A brushless motor drives a robot's weapon through a 6 mm wide HTD belt of 3 mm pitch, and this pulley sits on its 4 mm shaft. The driven pulley has 30 teeth and must turn at half the motor's speed. From the motor's mounting face, a bracket fills the first 3 mm, the belt runs from 5.6 to 11.6 mm, and the shaft, which has a 0.5 mm flat, ends at 17.9 mm. Bracket legs on two sides leave 11.5 mm of radius. A loose ring, 17 mm outside, 8 mm inside and 1.2 mm thick, guides the belt on the motor's side and has to be held for good. Torque is 0.17 N m at up to 28,000 rpm, with shocks when the weapon hits; two pulleys a year.

Half speed means 15 teeth, 13.56 mm over the tips. Belt pull is then 0.17 N m / 7.16 mm pitch radius = 24 N.

There is no room for set screws under teeth this small, so they go in a 17 mm hub, 6 mm long, on the side away from the motor. The hub also guides the belt's outer edge. Two M3 set screws sit 90° apart, one on the shaft's flat. The hub ends level with the shaft.

The teeth are milled from the motor's end, which must therefore be open, and the loose ring closes it afterwards. It slides onto a 7.96 mm spigot, whose end is then upset to 8.8 mm over it. That holds it without a thread that could spin loose. The upset stands only 0.4 mm high and leaves 0.7 mm to the bracket. The blank is turned from 6061, light for a part at 28,000 rpm.

The model, in CadQuery:

```python
"""Motor pulley. z = 0 is the hub's free end, 17.9 mm from the motor's mounting face, and z runs toward the motor."""

from math import cos, hypot, radians, sin
import cadquery as cq

SMALL_TEETH = 15
SMALL_D = 13.56
GROOVE_R, GROOVE_DEPTH, TIP_R, TEETH_W, RING_T = 0.9, 1.25, 0.2, 6.6, 1.2
SMALL_HUB_D, SMALL_HUB_L, SMALL_SPIGOT = 17, 6, 8
SPIGOT_PLAY = 0.04
STAKE_D = 8.8
STAKE_H = 0.4
MOTOR_SHAFT = 4
LEAD_IN = 0.3


def polar(r, angle):
    return r * cos(radians(angle)), r * sin(radians(angle))


def grooves(d, teeth):
    """What is milled away round a pulley's teeth."""
    toothed = (
        cq.Workplane("XY")
        .circle(d / 2)
        .extrude(TEETH_W)
        .polarArray(d / 2 - GROOVE_DEPTH + 2 * GROOVE_R, 0, 360, teeth)
        .slot2D(4 * GROOVE_R, 2 * GROOVE_R)
        .cutBlind(TEETH_W)
        .edges("|Z")
        .filter(lambda e: hypot(e.Center().x, e.Center().y) > d / 2 - 0.001)
        .fillet(TIP_R)
    )
    return cq.Workplane("XY").circle(d / 2 + GROOVE_R).extrude(TEETH_W).cut(toothed)


SMALL_SET_SCREWS = (0, -90)


def motor_pulley_profile(staked):
    """The spigot is turned straight, and its end is upset over the ring."""
    hub, rim, p, shoulder = SMALL_HUB_D / 2, SMALL_D / 2, (SMALL_SPIGOT - SPIGOT_PLAY) / 2, SMALL_HUB_L + TEETH_W
    top = shoulder + RING_T
    end = [(STAKE_D / 2, top + STAKE_H), (STAKE_D / 2, top), (p, top)] if staked else [(p - LEAD_IN, top + STAKE_H + 0.15), (p, top + STAKE_H - 0.15)]
    return [*end, (p, shoulder), (rim, shoulder), (rim, SMALL_HUB_L), (hub - LEAD_IN, SMALL_HUB_L), (hub, SMALL_HUB_L - LEAD_IN), (hub, 0)]


staked = True

b, hub, profile = MOTOR_SHAFT / 2, SMALL_HUB_D / 2, motor_pulley_profile(staked)
part = (
    cq.Workplane("XZ")
    .polyline([(b, 0), *profile[::-1], (b + LEAD_IN, profile[0][1]), (b, profile[0][1] - LEAD_IN)])
    .close()
    .revolve(360, (0, 0, 0), (0, 1, 0))
    .cut(grooves(SMALL_D, SMALL_TEETH).translate((0, 0, SMALL_HUB_L)))
)
for a in SMALL_SET_SCREWS:
    facing = cq.Plane(origin=(*polar(hub, a), SMALL_HUB_L / 2), normal=(*polar(1, a), 0))
    part = part.cut(cq.Workplane(facing).circle(3 / 2).extrude(-hub))

result = part
```
